A manipulator's carriage slides on two hardened rods, 19.02 mm across and 63.5 mm apart. The right-hand sleeve guides it. This left-hand part must share the tilting load and stop the carriage from turning about the right rod, and must never bind.

The carriage is a 12.7 mm aluminium plate that clamps the part in a 28.6 mm bore. There is room for 8 mm above the plate and 62 mm below it. A brace bears on the part's outside, 28.6 mm across, and needs an M4 thread 50.5 mm below the plate. It points forward, 7.5 degrees outward.

The load of 230 N hangs 84 mm in front of the rods and 89 mm from the lifting screw. The stage must sink by itself when lowered, even at a friction of 0.15. Bakes at 200 °C spoil the grease, so fresh grease must get in from behind. There the carriage outgrows the rods' steel foot by 0.07 mm between the rods. Annual quantity: 100.

Two close bores on two rods would jam as soon as their spacing differed. So this bore is a slot: 19.05 mm front to back, where it stops the carriage turning, and 19.35 mm along the line between the rods. The 0.15 mm each way covers the 0.07 mm of growth in a bake and leaves the rest for machining errors.

Length keeps it from sticking. At a friction of 0.15, guides under 2 x 0.15 x 84 = 25 mm would hold the stage up. This one is 76.2 mm long, which nearly fills the room. Its ends then bear 230 N x 89 / 2 / 76.2 = 134 N each.

Tin bronze runs well on hardened steel and bears the bake. The part is turned, then fine bored on two centres.

Two grooves inside, 3 mm wide, hold grease, fed through 2 mm holes at the back. The brace's M4 thread is opposite them, 6.65 mm from the lower end. The slot is turned 97.5 degrees from that thread, to allow for the brace's splay.

The part in FreeCAD (millimetres):

```python
"""Floating sleeve. The left sleeve shares the tilting load and keeps the carriage from turning about the right rod; its bore is a slot, so the two cannot bind."""

import FreeCAD as App
import Part
from FreeCAD import Vector

PLATE = 12.7
BREAK = 0.3
PRESS = 0.02
ROD_D = 19.05
CARRIAGE_TOP = 94.5
CARRIAGE_Z = CARRIAGE_TOP - PLATE
SLEEVE_D, SLEEVE_L, SLEEVE_PROUD = 28.6, 76.2, 6.35
SLEEVE_Z = CARRIAGE_TOP + SLEEVE_PROUD - SLEEVE_L
SLEEVE_FLOAT = 0.15  # of the left sleeve, each way along the line between the rods: for the rods' spacing, and the carriage's growth in a bake
GREASE_GROOVE_D, GREASE_GROOVE_W, GREASE_GROOVE_AT, GREASE_HOLE_D = 21, 3, 22, 2
GREASE_Z = (GREASE_GROOVE_AT + GREASE_GROOVE_W / 2, SLEEVE_L - GREASE_GROOVE_AT - GREASE_GROOVE_W / 2)
BRACE_SPLAY = 7.5
HEEL_SCREW_DROP = 50.5
SLEEVE_TAP_AT, FLOAT_ANGLE = CARRIAGE_Z - HEEL_SCREW_DROP - SLEEVE_Z, 90 + BRACE_SPLAY
UP = Vector(0, 0, 1)
DOWN = Vector(0, 0, -1)
RIGHT = Vector(1, 0, 0)
LEFT = Vector(-1, 0, 0)


def slot(travel, d, height, angle):
    """An upright slot about the Z axis; travel is the distance between the centres of its ends."""
    x, r = travel / 2, d / 2
    outline = Part.Wire([
        Part.LineSegment(Vector(-x, -r, 0), Vector(x, -r, 0)).toShape(),
        Part.Arc(Vector(x, -r, 0), Vector(x + r, 0, 0), Vector(x, r, 0)).toShape(),
        Part.LineSegment(Vector(x, r, 0), Vector(-x, r, 0)).toShape(),
        Part.Arc(Vector(-x, r, 0), Vector(-x - r, 0, 0), Vector(-x, -r, 0)).toShape(),
    ])
    return Part.Face(outline).extrude(UP * height).rotated(Vector(0, 0, 0), UP, angle)


def drill(shape, places, way, d, depth):
    for p in places:
        shape = shape.cut(Part.makeCylinder(d / 2, depth, Vector(*p), way))
    return shape


def make_sleeve():
    """Origin on the sleeve's axis at its lower end, 57.15 below the plate's underside; +X points forward along the brace, -X to the back.

    After each bake, grease is pressed into its two grooves through the holes at the back.
    """
    sleeve = Part.makeCylinder((SLEEVE_D - PRESS) / 2, SLEEVE_L)
    sleeve = sleeve.makeChamfer(BREAK, [e for e in sleeve.Edges if isinstance(e.Curve, Part.Circle)])
    sleeve = sleeve.cut(slot(2 * SLEEVE_FLOAT, ROD_D, SLEEVE_L, FLOAT_ANGLE))

    # the bore's chamfers are round, about the sleeve's own axis
    for z, way in ((0, UP), (SLEEVE_L, DOWN)):
        sleeve = sleeve.cut(Part.makeCone(ROD_D / 2 + BREAK, ROD_D / 2 - BREAK, 2 * BREAK, Vector(0, 0, z), way))

    sleeve = drill(sleeve, [(0, 0, z - GREASE_GROOVE_W / 2) for z in GREASE_Z], UP, GREASE_GROOVE_D, GREASE_GROOVE_W)
    sleeve = drill(sleeve, [(0, 0, z) for z in GREASE_Z], LEFT, GREASE_HOLE_D, SLEEVE_D)
    sleeve = drill(sleeve, [(0, 0, SLEEVE_TAP_AT)], RIGHT, 4, SLEEVE_D)  # M4 for the brace
    return sleeve


result = make_sleeve()
Part.show(result)
```
